- This pin ends the travel of a robot's elbow, and carries the magnet that tells fixed sensors where the elbow is.
- Datum: the flange face it stands on, 53 mm from the elbow axis.
- Flange: 7 mm thick, with an 8 mm recess, 4 mm deep, and a 5.5 mm hole through the rest for an M5 x 10 screw of class 12.9 from behind.
- It runs in a curved slot, 13.5 mm wide, that starts 2 mm from the datum and is 10 mm deep. Rubber pads close both ends.
- Magnet: 6 mm across, 3 mm thick, at the free end. The pin must not draw off its field.
- Load: 82 N m of elbow torque, pressing sideways.
- Dry room. The yearly need is one.

The magnet decides the material: ordinary steel round it would draw off its field. Stainless 303 is hardly magnetic and turns well from drawn bar.

The pin is 12 mm across, with 0.75 mm on each side in the slot. It stands 11 mm out, so 9 mm enters the slot and 1 mm stays free at the floor.

At the pads it takes 82/0.053 = 1550 N, acting about 6.5 mm from the flange, or 10 N m. The spigot alone should not bear that. The 12 mm shoulder is pulled flat on the flange, round the 8 mm recess. To keep that ring closed right to its edge takes 8 x 10 x 0.012/(0.012² + 0.008²) = 4600 N of screw tension. Tightened to 6 N m with a torque wrench, the M5 gives about 6/(0.2 x 0.005) = 6000 N, half of what its class allows.

The 7.96 mm spigot is 3.5 mm long, so it cannot bottom in the recess. The pin is drilled through and tapped M5 for 8 mm. The magnet is glued into a 6.1 mm recess, with 3 mm of wall round it.

The model, in CadQuery:

```python
"""Stop pin. z = 0 is its shoulder. Its steel is not magnetic, for the magnet in its end."""

import cadquery as cq

PLAY = 0.04
LEAD = 0.5
TAP_DRILLS = {2.5: 2.05, 3: 2.5, 4: 3.3, 5: 4.2, 6: 5, 8: 6.8, 10: 8.5, 16: 14}
MAGNET_D = 6
MAGNET_T = 3
STOP_PIN = 12
STOP_PIN_L, STOP_SPIGOT, STOP_SEAT, STOP_THREAD = 11, 8, 4, 8

STOP_PIN_TOP = STOP_SEAT - LEAD

part = (
    cq.Workplane("XY")
    .circle(STOP_PIN / 2)
    .extrude(-STOP_PIN_L)
    .faces("<Z")
    .edges()
    .chamfer(LEAD)
    .faces(">Z")
    .workplane()
    .circle((STOP_SPIGOT - PLAY) / 2)
    .extrude(STOP_PIN_TOP)
    .faces(">Z")
    .edges()
    .chamfer(LEAD)
)
part = part.faces(">Z").workplane().cboreHole(TAP_DRILLS[5], 5, STOP_THREAD)  # M5
part = part.faces("<Z").workplane().hole(MAGNET_D + 0.1, MAGNET_T)

result = part
```
